Please design the tilting rear half of a small camera pod, with its pivots. Datum: middle of the tilt axis, x along it, y to the rear, z up, mm. It turns 90° up and down between two fixed eyes whose inner faces are 51 apart; the space between them is clear to a radius of 30. Fixed 3 mm pins reach in from both eyes, each through a 3 x 7 x 3 ball bearing that belongs in your part. One pin drives the pod through a servo that you carry: 17 x 8 x 16, centred at (0.5, 0, −4), its 4.4 hub on the axis toward +x. The front half meets yours at y −4.5 with a face of 30 x 28, and is held by two M2 x 12 screws from behind at x, z (10.6, 9.6) and (−10.6, −9.6). A 2.4 lead enters from the rear. The pod weighs 25 g; a 20 g knock gives 5 N. It gets hosed. 80 yearly.

5 N is little, so the parts inside set the shape. I print it in PA12, because ring, pod and servo pocket then come out as one piece.

The pod is a box of 30 x 28 mm with 1.4 mm walls, reaching from the joint at y −4.5 back to y 8. A pocket with 0.3 mm of play along x and z takes the servo, which the pin centres while its silicone bed sets. The pocket's floor lies at y 4.3, which leaves the bed 0.3 mm behind the servo. At y 4 it would touch the servo's back, and a floor printed proud would push the hub off the pin's axis. Two corner posts carry the M2 screws and widen round the sunk heads.

The bearings need seats outside the pod, so an octagonal ring of 49 x 45 x 8 mm surrounds it, joined to it by a hollow stub on each side. The ring also guards the pod. It leaves 1 mm to each eye and swings within a 23 mm radius. Printed holes come out tight, so the 7.1 mm seats are drilled to size in a jig, and the bearings are bonded in. The pins pass the stubs through 3.4 mm bores, a narrow gap that keeps out most spray. A hose could still drive water through these 0.2 mm all round, and the pod has no drain. So the bores' walls get a thick coat of waterproof grease from inside, after the bearings are bonded and before the servo goes in, and the pins spread it to fill the gap. Bores packed full would not do, as the pin would push a plug of grease into the servo's hub and stop short. Silicone fills the lead's 3 mm hole and the joint with the front half.

The part in CadQuery (millimetres):

```python
"""Camera cradle. The guard ring and the rear half of the pod. Origin: the middle of the tilt axis."""

import math
import cadquery as cq

PRINT_PLAY = 0.3
RING, RING_CORNER, RING_WALL = (49, 45, 8), 8, 2
POD, POD_BACK, POD_SPLIT, POD_WALL, POD_SCREWS = (30, 28), 8, 4.5, 1.4, [(10.6, 9.6), (-10.6, -9.6)]
POD_COUNTERBORE, POD_POST, POD_BOSS = (4.2, 3.2), 2.3, 3.2  # post and boss: from the screw's axis to their inner faces
SERVO, SERVO_AT, SERVO_HUB, SERVO_WALL = (17, 8, 16), (0.5, 0, -4), (4.4, 4), 1.2
PIN_D = 3
TILT_BEARING, BEARING_SEAT_D = (3, 7, 3), 7.1  # 683, bonded


def peg(at, way, d, length):
    return cq.Workplane(cq.Plane(origin=at, normal=way)).circle(d / 2).extrude(length)


def block(xs, ys, zs):
    size = [abs(b - a) for a, b in (xs, ys, zs)]
    return cq.Workplane("XY").box(*size).translate((sum(xs) / 2, sum(ys) / 2, sum(zs) / 2))


def rounded(size, radius, depth):
    """A rounded block from the pod's split towards its back."""
    return (
        cq.Workplane("XZ", origin=(0, -POD_SPLIT, 0))
        .rect(size[0], size[1])
        .extrude(-depth)
        .edges("|Y")
        .fillet(radius)
    )


def octagon(w, h, corner, depth):
    quarter = [(w / 2, h / 2 - corner), (w / 2 - corner, h / 2)]
    half = quarter + [(-x, y) for x, y in reversed(quarter)]
    points = half + [(-x, -y) for x, y in half]
    return cq.Workplane("XZ").polyline(points).close().extrude(depth, both=True).edges("|Y").fillet(1)


part = octagon(*RING[:2], RING_CORNER, RING[2] / 2)
part = part.cut(octagon(RING[0] - 2 * RING_WALL, RING[1] - 2 * RING_WALL, RING_CORNER - 1.2, RING[2]))
part = part.union(rounded(POD, 1.5, POD_SPLIT + POD_BACK))
for side in (1, -1):
    end, inward = (side * RING[0] / 2, 0, 0), (-side, 0, 0)
    part = part.union(peg(end, inward, 9.6, 4.8))
    part = part.union(peg(end, inward, 6, (RING[0] - POD[0]) / 2 + 1))
room = [v - 2 * POD_WALL for v in POD]
part = part.cut(rounded(room, 0.5, POD_SPLIT + POD_BACK - POD_WALL))

# the servo's pocket; the pin centres it there while its silicone bed sets
part = part.union(
    cq.Workplane("XY")
    .box(
        SERVO[0] + PRINT_PLAY + 2 * SERVO_WALL,
        2 * (POD_BACK - 1) - SERVO[1],
        SERVO[2] + PRINT_PLAY + 2 * SERVO_WALL,
    )
    .translate((SERVO_AT[0], SERVO_AT[1] + SERVO[1] / 2, SERVO_AT[2]))
)

for x, z in POD_SCREWS:  # a post in the corner, which widens to a boss round the screw's head
    for half, front in ((POD_POST, -POD_SPLIT), (POD_BOSS, POD_BACK - POD_COUNTERBORE[1] - POD_WALL)):
        part = part.union(
            block(
                (x - math.copysign(half, x), math.copysign(POD[0] / 2 - 1, x)),
                (front, POD_BACK - 1),
                (z - math.copysign(half, z), math.copysign(POD[1] / 2 - 1, z)),
            )
        )
    part = part.cut(peg((x, POD_BACK, z), (0, -1, 0), 2.3, POD_BACK + POD_SPLIT))
    part = part.cut(peg((x, POD_BACK, z), (0, -1, 0), *POD_COUNTERBORE))

# leaves the bed its room behind the servo too
part = part.cut(
    cq.Workplane("XY")
    .box(SERVO[0] + PRINT_PLAY, SERVO[1] + 2 * PRINT_PLAY, SERVO[2] + PRINT_PLAY)
    .translate(SERVO_AT)
)
hub = SERVO_HUB[0] / 2 + 0.5
part = part.cut(block((0, room[0] / 2), (-hub, hub), (-hub, hub)))

for side in (1, -1):
    end, inward = (side * RING[0] / 2, 0, 0), (-side, 0, 0)
    part = part.cut(peg(end, inward, BEARING_SEAT_D, TILT_BEARING[2]))  # drilled to size after printing
    seat = cq.Vector(side * (RING[0] / 2 - TILT_BEARING[2]), 0, 0)
    part = part.cut(cq.Workplane(obj=cq.Solid.makeCone(BEARING_SEAT_D / 2, 1, 1.5, seat, cq.Vector(*inward))))
    part = part.cut(peg(end, inward, PIN_D + 0.4, RING[0] / 2 - POD[0] / 2 + POD_WALL))  # its wall is coated with grease
part = part.cut(peg((0, POD_BACK, 7), (0, -1, 0), 3, POD_WALL))  # silicone fills it round the lead

result = part
```
